Two of these upright plates, 50 mm apart inside, form one arm of an octocopter, and 1,200 are needed a year. Take x outward from the craft's centre and z up from the lower centre plate. The root sits between centre plates 20 mm apart that end at x 120, each 2 mm thick with a slot of 14.1 by 2.1 mm at x 96, and meets an M3 block at x 85, z 5. Two motors share an axis through x 290, z 59 that leans 9° inward. Their 2 mm cross plates have 18 mm tabs, centred 6 mm above and below that point. A 2 mm controller shelf has 10 mm tabs at x 121, z 6.5 and 88 mm farther up a 16.5° slope. M3 spacers join the pair at the motor point, at x 116.3, z 11.9 and at x 202.3, z 38.2. Propeller blades pass 40 mm or more from the motor point along the axis. Each plate carries 15 N of lift there, outdoors.

With every neighbour arriving as a tab or a screw, a flat plate does the whole job, and routing it from 2 mm phenolic laminate suits 1,200 a year without a press tool.

The root is 20 mm deep to fill the gap between the centre plates, and a tab above and below locks it lengthwise. From there the plate sweeps up to the motors in smooth arcs and is about 29 mm deep at the motor point, where it must hold two slots and a hole.

The weakest place is just outside the root tabs, where the shelf's slot and a spacer hole come together. The lift makes about 2.7 N·m there, and roughly 105 mm³ of section is left, so the stress is 26 MPa, well within the laminate.

Slots have 0.1 mm of play and corner reliefs of 0.85 mm radius, so square tabs seat fully. At 2 mm the plate also springs: with the two outer spacer screws out, it bends 5 mm aside and frees a motor on its cross plate.

CAD program (CadQuery, mm):

```python
"""Arm plate, drawn flat: x runs outward from the craft's centre, y up from the lower centre plate, and z through the thickness.

With its two outer screws out, it springs 5 mm aside and frees a motor with its plate."""

import cadquery as cq

PLATE = 2
TAB_PLAY, RELIEF_R = 0.1, 0.85  # reliefs let a 1.5 mm cutter clear square corners, and leave the ends of tabs and slots whole
M3_CLEAR = 3.4
BLOCK, BLOCK_LENGTH, BLOCK_HOLE = 10, 20, 5  # corner blocks
BREAK = 0.3
POST_LENGTH = 20
LOBE = 120
ARM_INSIDE = 50
ARM_START, ROOT_TAB, ROOT_TAB_AT = 80, 14, 96
ROOT_BLOCK = (ARM_START + BLOCK_LENGTH / 2, (ARM_INSIDE - BLOCK) / 2)  # along and across: each side plate is screwed to a corner block
ARM_UPPER = [(LOBE, POST_LENGTH), (146, 23), (171, 30), (229, 53), (324, 85)]
ARM_LOWER = [ARM_UPPER[-1], (321, 62), (304, 48), (247, 35.5), (183, 12), (153, 3), (LOBE, 0)]
MOTOR_AT, DIHEDRAL = (290, 59), 9
MOTOR_PLATE_GAP = 10
MOTOR_TAB = 18
SHELF_AT = (121, 6.5)
SHELF_SLOPE = 16.5
SHELF_TAB, SHELF_TABS = 10, (0, 88)
SHELF_SPACERS = [(-3, 6.5), (87, 7.3)]
SIDES = (-1, 1)


def mirrored(half):
    return [*half, *((-x, y) for x, y in reversed(half))]


def at(x, y, angle=0):
    return cq.Location((x, y, 0), (0, 0, 1), angle)


def cut_holes(body, places, diameter=M3_CLEAR):
    points = [place.toTuple()[0] for place in places]
    return body.cut(cq.Workplane("XY").pushPoints(points).circle(diameter / 2).extrude(PLATE))


def cut_mortises(body, places, length):
    x, y, r = (length + TAB_PLAY) / 2, (PLATE + TAB_PLAY) / 2, RELIEF_R
    for place in places:
        mortise = (
            cq.Workplane(cq.Plane(place))
            .moveTo(-x, -y)
            .lineTo(-x, y)
            .threePointArc((-x + r, y + r), (-x + 2 * r, y))
            .lineTo(x - 2 * r, y)
            .threePointArc((x - r, y + r), (x, y))
            .lineTo(x, -y)
            .threePointArc((x - r, -y - r), (x - 2 * r, -y))
            .lineTo(-x + 2 * r, -y)
            .threePointArc((-x + r, -y - r), (-x, -y))
            .close()
            .extrude(PLATE)
        )
        body = body.cut(mortise)
    return body


def add_tabs(body, places, length, depth=PLATE):
    """Each tab stands on its place's x axis and points along its y; its corners lead it in."""
    outline = mirrored([(length / 2, 0), (length / 2, depth - BREAK), (length / 2 - BREAK, depth)])
    for place in places:
        plane = cq.Plane(place)
        reliefs = (
            cq.Workplane(plane)
            .pushPoints([(way * (length / 2 + RELIEF_R), 0) for way in SIDES])
            .circle(RELIEF_R)
            .extrude(PLATE)
        )
        tab = cq.Workplane(plane).polyline(outline).close().extrude(PLATE)
        body = body.cut(reliefs).union(tab)
    return body


motor, shelf = at(*MOTOR_AT, DIHEDRAL), at(*SHELF_AT, SHELF_SLOPE)

side = (
    cq.Workplane("XY")
    .moveTo(*ARM_LOWER[-1])
    .lineTo(ARM_START, 0)
    .lineTo(ARM_START, POST_LENGTH)
    .lineTo(*ARM_UPPER[0])
)
for edge in (ARM_UPPER, ARM_LOWER):
    for k in range(0, len(edge) - 2, 2):
        side = side.threePointArc(edge[k + 1], edge[k + 2])

plate = (
    side.close()
    .extrude(PLATE)
    .edges(cq.selectors.NearestToPointSelector((*ARM_UPPER[-1], PLATE / 2)))
    .fillet(1)
)
plate = add_tabs(plate, [at(ROOT_TAB_AT, POST_LENGTH), at(ROOT_TAB_AT, 0, 180)], ROOT_TAB)
plate = cut_mortises(plate, [motor * at(0, way * (MOTOR_PLATE_GAP + PLATE) / 2) for way in SIDES], MOTOR_TAB)
plate = cut_mortises(plate, [shelf * at(x, 0) for x in SHELF_TABS], SHELF_TAB)
plate = cut_holes(plate, [motor, *(shelf * at(*p) for p in SHELF_SPACERS), at(ROOT_BLOCK[0] - BLOCK_HOLE, BLOCK / 2)])

result = plate
```
